Each pole of a 200 A, 600 V switch has two sprung contacts that grip its moving copper blade. Six identical ones go into each unit: 6,000 a year.

Datum: the face of the copper bar that carries the contact.

- The bar is 25 mm wide, with an M6 thread and a 3.1 mm hole 8 mm either side of it, along the blade's plane.
- The blade is 4.8 mm thick and turns about an axis 48 mm above the bar. In one place its knife swings in edge first; in the other its hub plate, 32 mm in radius, wipes to and fro.
- At the hub, a moulded collar passes 33 mm above the bar.
- A separate steel wire bow presses on the contact 22.5 mm above the bar.
- It carries 200 A continuously in warm still air, must not turn on its screw, and must accept a blade slightly out of line.

Carrying current and staying springy when warm points to CuCr1Zr, silver plated; pure copper would relax. It is blanked and formed from 1.5 mm strip into two leaves, each 25 mm wide. Together they give 75 mm², 2.7 A/mm² at 200 A.

The leaves run parallel on the blade from 17 to 28 mm above the bar. The hub plate reaches down to 16, so it spans that band, and the wire bow presses in the middle of it. Above, the mouth flares 2.5 mm a side over its last 4 mm to gather a blade that comes in off centre. The height is 32 mm, just under the hub's collar.

Below the grip the leaves spread to an 18 mm foot, with room for the screw's head. Two half-sheared pegs, 3 mm across and 0.9 high, drop into the bar's holes and stop it turning.

The model, in build123d:

```python
"""Jaw."""

from build123d import *

SHEET = 1.5
BAR_W = 25
BLADE_T = 4.8
JAW_H = 32
PEG_D = 3
PEG_H = 0.9
PEGS = (-8, 8)
CUT = Mode.SUBTRACT


def discs(d, *points, mode=Mode.ADD):
    with Locations(*points or [(0, 0)]):
        Circle(d / 2, mode=mode)


def strip(t, *points):
    """Section of a strip along its centre line, bent at an inside radius of t."""
    with BuildSketch(mode=Mode.PRIVATE) as s:
        for side in (Side.LEFT, Side.RIGHT):
            with BuildLine():
                Polyline(*points)
                offset(amount=t / 2, side=side, kind=Kind.INTERSECTION)
            make_face()
        for before, corner in zip(points, points[1:-1]):
            fillet(vertices().sort_by_distance(corner)[:2].sort_by_distance(before)[0], t)
            fillet(vertices().sort_by_distance(corner)[0], 2 * t)
    add(s.sketch)


def contact(grips, height, width, pegs, *bores):
    """Two leaves that close on a blade, with a flared mouth. Half-sheared pegs keep the foot from turning."""
    leg, neck = 8.25, (grips + SHEET) / 2
    half = [(leg, SHEET / 2), (leg, height - 15 - leg + neck), (neck, height - 15), (neck, height - 4), (neck + 2.5, height)]
    with BuildPart() as p:
        with BuildSketch(Plane.YZ):
            strip(SHEET, *[(-y, z) for y, z in half[::-1]], *half)
        extrude(amount=width / 2, both=True)
        with BuildSketch():
            for d, x in bores:
                discs(d, (x, 0))
        extrude(amount=SHEET, mode=CUT)
        for z, mode in ((0, Mode.ADD), (SHEET, CUT)):
            with BuildSketch(Plane.XY.offset(z)):
                discs(PEG_D, *[(x, 0) for x in pegs])
            extrude(amount=-PEG_H, mode=mode)
    return p.part


result = contact(BLADE_T, JAW_H, BAR_W, PEGS, (6.4, 0))
```
